We need the nozzle for the end of a pool cleaner's tail hose. Its recoil makes the hose whip and stir dirt out of corners; about 3 N at 2.2 bar is right, with no more than 10 l/min.

Datum is the end of the hose, which is soft, 12 mm in bore and 16 outside. A collar, 15.6 in bore and 20 long, is pushed over the hose flush with its end and squeezes it from outside. A foam sleeve, 23 in bore, surrounds all this and reaches 22 mm past the hose's end. The nozzle may not blow out at 3.3 bar, when the water pushes on it with some 37 N. It sees chlorinated water and constant shaking. One per cleaner, 40,000 a year.

Recoil is 2 × pressure × area, so 3 N at 0.22 MPa needs 6.8 mm². A 3 mm bore has 7.1 mm² and gives 3.1 N. At 21 m/s it passes 8.9 l/min before losses.

The tail goes 15 mm into the hose. Its shank is 12.2 mm and its barb 13, in a 12 mm bore, and the collar around the hose traps the rubber-soft wall against it. That grip has to hold the 37 N and wants a pressure test.

A flange, 16.2 across and 3 thick, stops against the hose's end and stays clear of the foam. Inside, the passage is about 8 mm wide and then narrows in a cone to a straight 2 mm of nozzle, so it has no step to catch grit.

It is injection moulded in acetal, which is stiff enough to keep the barb's shape under the squeeze.

The model, in CadQuery:

```python
"""Sweep jet."""

import cadquery as cq

SWEEP_HOSE = (12, 16)
BARB_L = 15
NOZZLE = {"thrust": 3.2, "venturi": 3.5, "turbine": 3, "sweep": 3}


def turned(profile):
    """A profile of (radius, height) revolved about the Z axis."""
    return cq.Workplane("XZ").polyline(profile).close().revolve(360, (0, 0, 0), (0, 1, 0))


def barb(hose, back):
    """A hose tail, with a shank that runs back into its body."""
    r = hose[0] / 2 + 0.1
    return turned([(0, -back), (r + 2, -back), (r + 2, -0.2), (r, 0), (r, BARB_L - 4), (r + 0.4, BARB_L - 4), (r - 0.3, BARB_L), (0, BARB_L)])


# The origin is at the end of the hose
r = NOZZLE["sweep"] / 2
result = (
    barb(SWEEP_HOSE, 3)
    .rotate((0, 0, 0), (1, 0, 0), 180)
    .cut(turned([(0, -BARB_L), (4.1, -BARB_L), (3.9, -3), (r, 1), (r, 3), (0, 3)]))
)
```
